- What it does: a fixed axle across a pool robot, on which two roller halves turn side by side.
- Measure from the robot's middle plane. The side plates' inner faces lie at 205.2 mm on either side; each plate is 10 mm thick, of acetal, with a round hole of 10.
- Each roller half has two plastic bushes for a 12 mm shaft, at 0.4 to 12.4 and at 193 to 205 mm from the middle.
- An M6 screw with a washer 17 across closes each end from outside.
- Load: 130 N when the full robot is set down on the deck, up to half of it at the middle.
- The rollers turn at 50 rpm, in chlorinated water with some sand.
- Technicians take it out to change rollers.
- Needed: 1,000 a year.

The bushes fix the running diameter at 12, so bright 316 bar of that size is used as it comes, and only the ends are turned. That leaves the long bearing surface with the bar's own finish.

Half the load at the middle of a 410 mm span gives 65 N × 410 / 4 = 6.7 N m. On 12 mm that is 39 MPa, with about 0.5 mm of sag, which plain bushes accept.

At 205.2 mm from the middle each end steps down to a spigot of 9.94, 9.9 long. The shoulders set the distance between the plates. The spigot ends 0.1 short of the plate's outer face, so the washer grips the plate and then stops on steel instead of crushing the acetal.

Both ends are tapped M6, 16 deep. The whole axle is 430.2 long and the same from either end, so it cannot be fitted the wrong way round.

CAD program (build123d, mm):

```python
"""Axle."""

from build123d import *

AXLE_D = 12
PLATE_Y, PLATE_T = 205.2, 10  # side plates
PIN_SPIGOT = 10
END_TAP = 16
SPIGOT_L = PLATE_T - 0.1  # spigots run through the side plate, so that their screws cannot crush it


def outline(points, inset=0):
    """A sketch through the points, drawn in by inset; a point's third value rounds that corner."""
    area = sum(a[0] * b[1] - b[0] * a[1] for a, b in zip(points, points[1:] + points[:1]))
    with BuildSketch() as sketch:
        Polygon(*[point[:2] for point in (points if area > 0 else points[::-1])], align=None)
        for x, y, r in (point for point in points if len(point) > 2):
            fillet(sketch.vertices().sort_by_distance((x, y, 0))[0], r)
        if inset:
            offset(amount=-inset, kind=Kind.INTERSECTION)
    return sketch.sketch


def turned(section):
    """A section of (radius, z) revolved about z."""
    with BuildPart() as part:
        revolve(Plane.XZ * outline(section), Axis.Z)
    return part.part


def spigot_end(z, long=SPIGOT_L):
    """The end of an axle, pin or spacer that is located in a side plate, from its shoulder at z."""
    r = PIN_SPIGOT / 2 - 0.03
    return [(r, z), (r, z + long - 0.5), (r - 0.5, z + long)]


AXLE_END = PLATE_Y + SPIGOT_L
AXLE_SHAPE = [(AXLE_D / 2, PLATE_Y - 0.3), (AXLE_D / 2 - 0.3, PLATE_Y), *spigot_end(PLATE_Y)]


def solid_of(shape, bore=0):
    """A turned piece from its outside contour and a through bore."""
    return turned([(bore / 2, shape[0][1]), *shape, (bore / 2, shape[-1][1])])


with BuildPart() as part:
    add(solid_of([(r, -z) for r, z in reversed(AXLE_SHAPE)] + AXLE_SHAPE))
    with Locations((0, 0, AXLE_END), (0, 0, -AXLE_END)):
        Cylinder(3, 2 * END_TAP, mode=Mode.SUBTRACT)  # M6

result = part.part
```
